Two of these hold a plug-in module in a vacuum chamber, so 400 are needed a year. Each passes a loose washer, 9.5 mm across, 5.1 mm in bore and 1.15 mm thick, then a 4.8 mm plate with a hole tapped 10-32 UNF. Below that, in line, is the fixed body's through hole, also tapped 10-32, which starts 20.1 mm under the plate's top face. Tightening to 1 N m pulls with about 1,000 N. Undone, the screw must lift clear of the body yet stay in the plate. Users wear gloves and carry a flat screwdriver; grease is forbidden, and the threads must not seize. The screw has to find its hole unseen. Once tight, it has up to 14.4 mm of height free above the plate.

The plate's own thread can keep the screw. A 6.35 mm length of 10-32 thread is run right through it, and above that a 3.4 mm shank slides freely in the tapped hole. The shank is 21.4 mm long, so the screw lifts 21.4 − 1.15 − 4.8 = 15.45 mm before its thread meets the plate. Its tip reaches 10.5 mm into the body, so it comes fully clear.

Pulled with 1,000 N, the shank's 9.1 mm² carries 110 MPa, which 304 stainless bears. Gold plating keeps the dry threads from seizing.

Below the thread, a slim pilot with a 1.6 mm point finds the hole, and a 0.5 mm chamfer starts the thread. The head is 9.5 mm across and 11.1 mm tall, enough for gloved fingers, with a slot 1.5 mm wide. With the washer it stands 12.25 mm above the plate.

The thread is cut first, while the bar is stiff, and the slim shank after it.

The model, in OpenSCAD:

```openscad
// Captive screw. Z = 0 is the underside of the head, 1.15 mm above the plate's top face once tight; the point is down.

$fn = 96;
eps = 0.01;

INCH = 25.4;
UNF10_D = 0.19 * INCH;
HEAD_D = 9.5;
HEAD_H = 11.1;
HEAD_CHAMFER = 0.6;
SLOT_W = 1.5;
SLOT_DEPTH = 2.4;
CAPTIVE_L = 1.25 * INCH;
SHANK_D = 3.4;
SHANK_L = 21.4;
THREAD_L = INCH / 4;
POINT_L = 1.6;
THREAD_CHAMFER = 0.5;  // starts the thread

module screw() {
    rotate_extrude()
        polygon([
            [0, HEAD_H],
            [HEAD_D / 2 - HEAD_CHAMFER, HEAD_H],
            [HEAD_D / 2, HEAD_H - HEAD_CHAMFER],
            [HEAD_D / 2, HEAD_CHAMFER],
            [HEAD_D / 2 - HEAD_CHAMFER, 0],
            [SHANK_D / 2, 0],
            [SHANK_D / 2, -SHANK_L],
            [UNF10_D / 2, -SHANK_L],
            [UNF10_D / 2, -SHANK_L - THREAD_L + THREAD_CHAMFER],
            [UNF10_D / 2 - THREAD_CHAMFER, -SHANK_L - THREAD_L],
            [SHANK_D / 2, -SHANK_L - THREAD_L],
            [SHANK_D / 2, -CAPTIVE_L + POINT_L],
            [0, -CAPTIVE_L]
        ]);
}

module slot() {
    translate([-HEAD_D, -SLOT_W / 2, HEAD_H - SLOT_DEPTH])
        cube([2 * HEAD_D, SLOT_W, SLOT_DEPTH + eps]);
}

difference() {
    screw();
    slot();
}
```
